This is the air cylinder of a small oil pump, working upright inside the oil tank. Air at up to 8 bar enters above the piston.

Measure from the upper end face, downward. A steel head screws in there and a steel barrel at the lower end, their shoulders 91 mm apart. Each has an M32 × 1 spigot, 8 mm long, with a 30 × 1.5 mm O-ring in a 2.2 mm groove at the shoulder. A lip seal for a 30 mm bore slides between 13.5 and 53 mm; an acetal piston of 29.8 mm guides it. The piston goes in from the top.

The space under the piston breathes through an M6 × 0.75 taper fitting, centred at 76 mm. The nearest neighbour in the tank is 20.7 mm from the axis. We make 1,500 a year.

An acetal piston and a rubber lip want a smooth, hard bore, and 8 bar asks little strength. So the piece is turned from 6061-T6 tube, honed to 30 mm and hard anodised.

The outside is 35 mm. The wall is thinnest at the end faces, 0.9 mm, where 0.8 N/mm² × 33.2 / 1.8 gives 15 MPa.

Both ends have the same socket. It opens at 33.2 mm, just wider than the O-ring's 33 mm, and closes at 20° onto a 32.4 mm sealing land, so the ring is not cut. The M32 × 1 thread follows, with a 2 mm run-out. A cone from 31 to 30 mm then leads the lip seal into the bore, and ends at 12 mm, above the seal's highest place.

The breather hole starts at 73 mm, 20 mm below the seal's lowest place, so no lip crosses its edge. The 2.5 mm wall gives its fitting about three turns.

The part in FreeCAD (millimetres):

```python
"""Cylinder."""

import FreeCAD as App
import Part
from FreeCAD import Vector
from math import radians, tan

M6F = (6, 0.75)
M32 = (32, 1)
RELIEF = 1.5
CYLINDER_D, CYLINDER_L = 35, 91
BREATHER_Z = -76
BORE = 30
SOCKET_L, SOCKET_LAND, SOCKET_OVER, SOCKET_LEAD, RUNOUT = 10.5, 2.5, 0.4, 0.4, 2  # sockets for the spigots of head and barrel


def turned(*corners):
    """Half section about Z from (diameter, z) corners."""
    points = [Vector(d / 2, 0, z) for d, z in corners]
    return Part.Face(Part.makePolygon(points + points[:1]))


def gland(thread, angle):
    """Corners of the O-ring's land, down from z = 0; its lead-in opens wider than the ring."""
    wide = thread[0] + SOCKET_OVER
    return [(wide + 2 * SOCKET_LEAD, 0), (wide, -SOCKET_LEAD / tan(radians(angle))), (wide, -SOCKET_LAND)]


def socket(thread):
    """Corners of the mate of a spigot, down from z = 0: sealing land, thread, run-out."""
    d, wide, end = thread[0], thread[0] + SOCKET_OVER, RUNOUT - SOCKET_L
    return [*gland(thread, 20), (d, -SOCKET_LAND - 0.4), (d, end), (wide, end), (wide, -SOCKET_L)]


lead_in = [(M32[0] - M32[1], -SOCKET_L), (BORE, -SOCKET_L - RELIEF)]
end = [*socket(M32), *lead_in]
other_end = [(d, -CYLINDER_L - z) for d, z in reversed(end)]
section = turned((CYLINDER_D, -CYLINDER_L), (CYLINDER_D, 0), *end, *other_end)
cylinder = section.revolve(Vector(0, 0, 0), Vector(0, 0, 1), 360)

# breather, drilled inward through one wall from 1 mm outside
breather = Part.makeCylinder(
    M6F[0] / 2, CYLINDER_D - BORE + 1, Vector(CYLINDER_D / 2 + 1, 0, BREATHER_Z), Vector(-1, 0, 0)
)
cylinder = cylinder.cut(breather)

result = cylinder
Part.show(result)
```
